When the nut on our exhaust clamp is tightened, the T-shaped bolt must not spin. Its head is a plain round bar, 7 mm in diameter and 21 mm long, with ends rounded to 1.5 mm. The 6.35 mm shank leaves the middle at right angles, with a 1 mm radius at the neck.

The head lies between two flat cheeks 22.6 mm apart and pulls against a wall that joins them. The inside corners between wall and cheeks have a 2 mm radius. As it stands, the head can turn right round in there.

Design a part that goes on the head and limits the turn to 6 degrees either way. It sits between head and wall, so it passes on the bolt's 4.7 kN (6.8 kN at worst). It must stay on for good at 350 °C. We build 50,000 clamps a year.

The bare head's diagonal is √(21² + 7²) = 22.1 mm, which slips round inside 22.6 mm. A split sleeve of 0.8 mm strip brings it to 8.6 mm across, and I make it 22 mm long. The diagonal becomes 23.6 mm, and the sleeve touches both cheeks after about 4.4 degrees.

At that length its ends would ride up on the wall's corner radii, which leave only 18.6 mm flat. So the ends are cut back to 18.2 mm over the 120 degrees that face the shank. The rest keeps full length to stop the turn.

The hole is 8.4 mm wide and clears the neck, which is 8.35 mm over its radii. It is oblong because it runs through the bend.

Half-hard 301 is pierced and notched flat, bent to a U, slid up the shank and closed round the bar. The 0.6 mm seam lies behind the head, away from the load.

The model, in FreeCAD:

```python
"""Head wrapper. The middle of the bolt's head is the origin, the head lies along x, the shank points to -z. Before the wrapper is closed round the head it is a U."""

from math import cos, degrees, radians, sin, tan
import FreeCAD as App
import Part
from FreeCAD import Vector

HEAD_D = 7
WRAP_T, WRAP_L = 0.8, 22  # too long to turn between the cheeks
WRAP_HOLE_W, WRAP_HOLE_END = 8.4, 1  # the hole ends so far short of the head's axis
WRAP_SEAT_L, WRAP_RELIEF = 18.2, 120  # over this angle its ends are cut back, to clear the radii between wall and cheeks
WRAP_SEAM = 0.6  # behind the head
WRAP_R = HEAD_D / 2 + WRAP_T
closed = True

mid = WRAP_R - WRAP_T / 2
lip = 90 - degrees(WRAP_SEAM / 2 / mid)
end = radians(lip * closed)
inner = WRAP_R - WRAP_T
x = -WRAP_L / 2
a = Vector(x, -WRAP_R * cos(end), WRAP_R * sin(end))
b = Vector(x, WRAP_R * cos(end), WRAP_R * sin(end))
c = Vector(x, inner * cos(end), inner * sin(end))
d = Vector(x, -inner * cos(end), inner * sin(end))
profile = Part.Wire([
    Part.Arc(a, Vector(x, 0, -WRAP_R), b).toShape(),
    Part.LineSegment(b, c).toShape(),
    Part.Arc(c, Vector(x, 0, -inner), d).toShape(),
    Part.LineSegment(d, a).toShape(),
])
wrapper = Part.Face(profile).extrude(Vector(WRAP_L, 0, 0))
if not closed:
    leg = mid * radians(lip)
    legs = [
        Part.makeBox(WRAP_L, WRAP_T, leg, Vector(-WRAP_L / 2, y - WRAP_T / 2, 0))
        for y in (-mid, mid)
    ]
    wrapper = wrapper.multiFuse(legs).removeSplitter()

# hole for the shank
ellipse = Part.Ellipse(
    Vector(WRAP_HOLE_W / 2, 0, -WRAP_R),
    Vector(0, 0, -WRAP_HOLE_END),
    Vector(0, 0, -WRAP_R),
)
oval = Part.Face(Part.Wire([ellipse.toShape()]))
hole = oval.extrude(Vector(0, -WRAP_R, 0)).fuse(oval.extrude(Vector(0, WRAP_R, 0)))
wrapper = wrapper.cut(hole)

# reliefs
side = WRAP_L * tan(radians(WRAP_RELIEF / 2))
for x in (WRAP_SEAT_L / 2, -WRAP_SEAT_L / 2 - WRAP_L):
    triangle = Part.makePolygon([
        Vector(x, 0, 0),
        Vector(x, -side, -WRAP_L),
        Vector(x, side, -WRAP_L),
        Vector(x, 0, 0),
    ])
    relief = Part.Face(triangle).extrude(Vector(WRAP_L, 0, 0))
    wrapper = wrapper.cut(relief)

result = wrapper
Part.show(result)
```
